This is the middle housing of an 80 mm servo motor: it holds the stator and joins two end castings 74 mm apart, whose outlines are 80 mm across flats with corners hollowed to 26 mm from both centre planes for mounting screws. Measured from its front face, it takes a 74 mm spigot 4 mm long in front, a 75 mm spigot 4 mm long at the rear, each with a 1 mm O-ring, and between 14 and 69 mm a steel stack 75.1 mm across, coated with epoxy, which has a keyway 3.1 mm wide in its underside, 9.7 mm off the axis, with its floor 34.5 mm below the axis. Four M4 tie screws pass at ±36 and ±21.5 mm; the stack reacts 7.16 N m, frame and stack reach 120 °C, the outside meets water jets, the frame is earthed through its joint with the rear casting, and 20,000 are needed a year.

The outline is the same over the full length, so the frame is a sawn length of 6063 extrusion. The corner hollows, with 6 mm radii, and the 4.5 mm tie holes follow the end castings.

One bore of 75 mm runs in from the rear and stops at a shoulder 14 mm from the front face. It seats the stack and centres the rear spigot in the same cut. In front of the shoulder the bore is 74 mm for the other spigot. The wall is 2.5 mm at the flats.

The stack goes in with 0.1 mm of interference. At 120 °C the aluminium grows 75 x 100 x 11.7e-6 = 0.09 mm more than the steel, so the shrink fit alone can't be trusted with 7.16 N m. Two reamed holes of 2.98 mm in the underside, 26 and 57 mm from the front, take pressed 3 mm dowels that reach into the keyway. They have 0.1 mm of play there and don't hold the stack lengthways, so its epoxy bonds it to the bore as well. The outside is painted, with the fits and both end faces masked: the earth passes through bare metal there.

The part in OpenSCAD (millimetres):

```openscad
// Frame. z = 0 is its front face, z points to the rear, and -y is the underside.
// Values ending in _AT count from the motor's mounting face, 16 mm in front of the frame.

$fn = 192;
eps = 0.01;

SIZE = 80;
HALF = SIZE / 2;
// the corners are hollowed for the mounting bolts
HOLLOW = 26;
HOLLOW_R = 6;
LOBE_R = 3.5;
FRAME_AT = 16;
HOUSING_AT = 90;
FRAME_L = HOUSING_AT - FRAME_AT;
TIE_X = 36;
TIE_Y = 21.5;
TIE_HOLE = 4.5;
REGISTER_D = 74;
STATOR_D = 75;
STACK_AT = 30;
DOWEL_L = 5;
DOWEL_HOLE = 2.98;
DOWEL_X = -9.7;
DOWEL_AT = [42, 73];

module body_section() {
    offset(r = LOBE_R) offset(delta = -LOBE_R)
        offset(r = -HOLLOW_R) offset(delta = HOLLOW_R) {
            square([SIZE, 2 * HOLLOW], center = true);
            square([2 * HOLLOW, SIZE], center = true);
        }
}

// The turned bore, from the rear: the stator's seat, its shoulder and the flange's register.
module frame_bore() {
    seat = STATOR_D / 2;
    register = REGISTER_D / 2;
    step = STACK_AT - FRAME_AT;
    rotate_extrude()
        polygon([
            [0, FRAME_L + eps],
            [seat + 0.3, FRAME_L + eps],
            [seat + 0.3, FRAME_L],
            [seat, FRAME_L - 0.6],
            [seat, step],
            [register, step],
            [register, 0.6],
            [register + 0.3, 0],
            [register + 0.3, -eps],
            [0, -eps]
        ]);
}

module tie_holes() {
    for (x = [-TIE_X, TIE_X], y = [-TIE_Y, TIE_Y])
        translate([x, y, -eps])
            cylinder(d = TIE_HOLE, h = FRAME_L + 2 * eps);
}

module dowel_holes() {
    for (station = DOWEL_AT)
        translate([DOWEL_X, -HALF + DOWEL_L, station - FRAME_AT])
            rotate([90, 0, 0])
                cylinder(d = DOWEL_HOLE, h = DOWEL_L + eps);
}

difference() {
    linear_extrude(FRAME_L) body_section();
    tie_holes();
    frame_bore();
    dowel_holes();
}
```
